Requirements for the pin on which 26 feeler gauge blades turn, and which takes the pull of their clamping nut. Heights are from the inside of the body's rear wall, positive toward the nut.

- Rear wall: 0 to -0.9 mm, with a 6 mm hole that has two flats 5 mm apart. Front wall: 8.6 to 9.5 mm, hole 6.2 mm.
- Blades between the walls have 6 mm holes and must turn freely, with at most 0.25 mm of play.
- Nut: No. 10-32 UNF, 5 mm high, seated at 9.5 mm. Its bearing end has a recess 6.2 mm wide and 1.4 mm deep. It moves 0.27 mm inward when tightened, and needs one turn (0.8 mm) outward.
- A No. 4-40 x 1/8 in screw, seated on the pin's end, stops the nut there.
- Load: 280 N pull and 0.3 N m of torque.
- With nut and screw off, a thumb must push the pin out rearward. It is put back through loose blades.
- Oil and damp hands; 20,000 a year.

Cold heading suits a headed pin with flats at this volume, so it is made of 23MnB4 bolt steel, with a rolled thread and nickel plating.

The journal is 5.85 mm, a slip fit with 0.15 mm of play in the blades. Its flats are 4.85 mm apart: they key into the rear wall, yet leave the 4.83 mm thread whole. The head, 9 mm wide and 1.5 mm high, spreads 280 N at under 8 MPa.

The journal ends at 9.2 mm, inside the front wall. A 30 degree cone then leads down to the thread at 10.1 mm and lines up loose blades on the way in. With the nut fully tightened, the bottom of its recess is still 0.5 mm above the cone.

The pin ends at 15.3 mm: 9.5 for the seat, 5 for the nut and 0.8 for its free turn. The bore is tapped 4.2 mm deep for the 3.2 mm screw and drilled to 6 mm, which gives the tap room.

The part in CadQuery (millimetres):

```python
"""Pivot post."""

from math import radians, tan
import cadquery as cq

INCH = 25.4
PIVOT_HOLE = 6
SHEET = 0.9
GAP = 8.6  # between the cheeks, unloaded
KEY_FLATS = 5  # the rear hole is the leaves' hole with two flats, which keep the post from turning
NUT_H = 5
NUT_Z = GAP + SHEET
POST_D = 0.19 * INCH
POST_HEAD_D, POST_HEAD_H, POST_HEAD_R = 9, 1.5, 0.5
POST_PLAY = 0.15  # the journal has its flats all along, so it stays keyed when a slack nut lets it slide back
JOURNAL_D, JOURNAL_FLATS = PIVOT_HOLE - POST_PLAY, KEY_FLATS - POST_PLAY
JOURNAL_END = GAP + 0.6  # inside the front cheek
LEAD_ANGLE = 30  # a cone from the thread up to the journal lines the leaves up as the post goes in
POST_CHAMFER = 0.3
NUT_TRAVEL = 0.8  # one turn, up to the screw's head
POST_END = NUT_Z + NUT_H + NUT_TRAVEL
THREAD_FROM = JOURNAL_END + (JOURNAL_D - POST_D) / 2 / tan(radians(LEAD_ANGLE))
TAP_DRILL, DRILL_DEPTH, TAP_DEPTH, DRILL_POINT = 2.25, 6, 4.2, 118
SCREW_D = 0.112 * INCH

# journal, cone and thread
post = (
    cq.Workplane("XZ")
    .polyline([(0, -SHEET), (JOURNAL_D / 2, -SHEET), (JOURNAL_D / 2, JOURNAL_END), (POST_D / 2, THREAD_FROM),
               (POST_D / 2, POST_END), (0, POST_END)])
    .close()
    .revolve(360, (0, 0, 0), (0, 1, 0))
    .faces(">Z").edges().chamfer(POST_CHAMFER)
    .intersect(cq.Workplane("XY").box(POST_HEAD_D, JOURNAL_FLATS, 2 * POST_END))
)

head = cq.Workplane("XY", origin=(0, 0, -SHEET)).circle(POST_HEAD_D / 2).extrude(-POST_HEAD_H)
post = post.union(head).faces("<Z").edges().fillet(POST_HEAD_R)

# tapped bore for the retaining screw
point = TAP_DRILL / 2 / tan(radians(DRILL_POINT / 2))
bore = (
    cq.Workplane("XZ", origin=(0, 0, POST_END))
    .polyline([(0, 0), (0, -DRILL_DEPTH), (TAP_DRILL / 2, point - DRILL_DEPTH), (TAP_DRILL / 2, -TAP_DEPTH),
               (SCREW_D / 2, -TAP_DEPTH), (SCREW_D / 2, 0)])
    .close()
    .revolve(360, (0, 0, 0), (0, 1, 0))
)

result = post.cut(bore)
```
